A control box on a warehouse truck is a shell of 3 mm sheet with an open face. The face needs a rim to which a flat lid can be screwed.

1. The shell's outside is 750 wide and straight up to 198, then slopes in to 610 wide at its top, 293 high. Its floor is also 3 mm, a flat plate welded in between the sides. The shell's four bends, at the shoulders and the top, have an inside radius of 3.
2. The lid is 2 mm sheet with M4 screws, measured from the centre line and the box's underside: ±70 and ±250 at height 277, ±293 at height 16.
3. Controllers up to 220 × 130 × 70 must pass through the opening.
4. The lid comes off at every service, so the threads must last.
5. Indoor use, 100 boxes a year.

Sheet of 2 or 3 mm holds too few M4 threads for a lid that comes off often. A separate rim of 4 mm S235 gives nearly six turns, with no loose nuts to drop into the electronics.

The rim is a flat ring welded just inside the shell. Its outer edge follows the shell's inner face, with corners rounded to clear the sheet's bends. The band is 25 mm wide all round, so each screw sits near its middle with steel on both sides. That leaves an opening 694 mm wide and 237 mm high, and the largest controller goes in flat.

The ring also stiffens the open face of the shell. Laser-cutting makes the outline and opening in one pass. The holes are then drilled and tapped.

The part in CadQuery (millimetres):

```python
"""Box rim. X runs across the box from its centre line; Y is the height above the warehouse floor, with the box's underside at 1752."""

import cadquery as cq

BOX_HALF = 375
BOX_Z = 1752
BOX_TOP = 2045
BOX_SHOULDER = 1950
BOX_TOP_HALF = 305
BOX_T = 3
RIM_T = 4
BOX_LID_SCREWS = [(y, 2029) for y in (-250, -70, 70, 250)] + [(y, 1768) for y in (-293, 293)]


def about_y(*half):
    """Points that run up one side of a shape that is symmetric about the sketch's Y axis, and down the other."""
    return [*half, *((-x, y) for x, y in reversed(half))]


def box_plate(inside):
    return (
        cq.Workplane("XY")
        .polyline(about_y((BOX_HALF, BOX_Z), (BOX_HALF, BOX_SHOULDER), (BOX_TOP_HALF, BOX_TOP)))
        .close()
        .offset2D(-inside, "intersection")
        .extrude(RIM_T)
    )


result = (
    box_plate(BOX_T)
    .edges("|Z")
    .edges("not <Y")
    .fillet(2 * BOX_T + 0.5 - BOX_T)
    .cut(box_plate(28))
    .faces(">Z")
    .workplane(origin=(0, 0, 0))
    .pushPoints(BOX_LID_SCREWS)
    .hole(4)
)
```
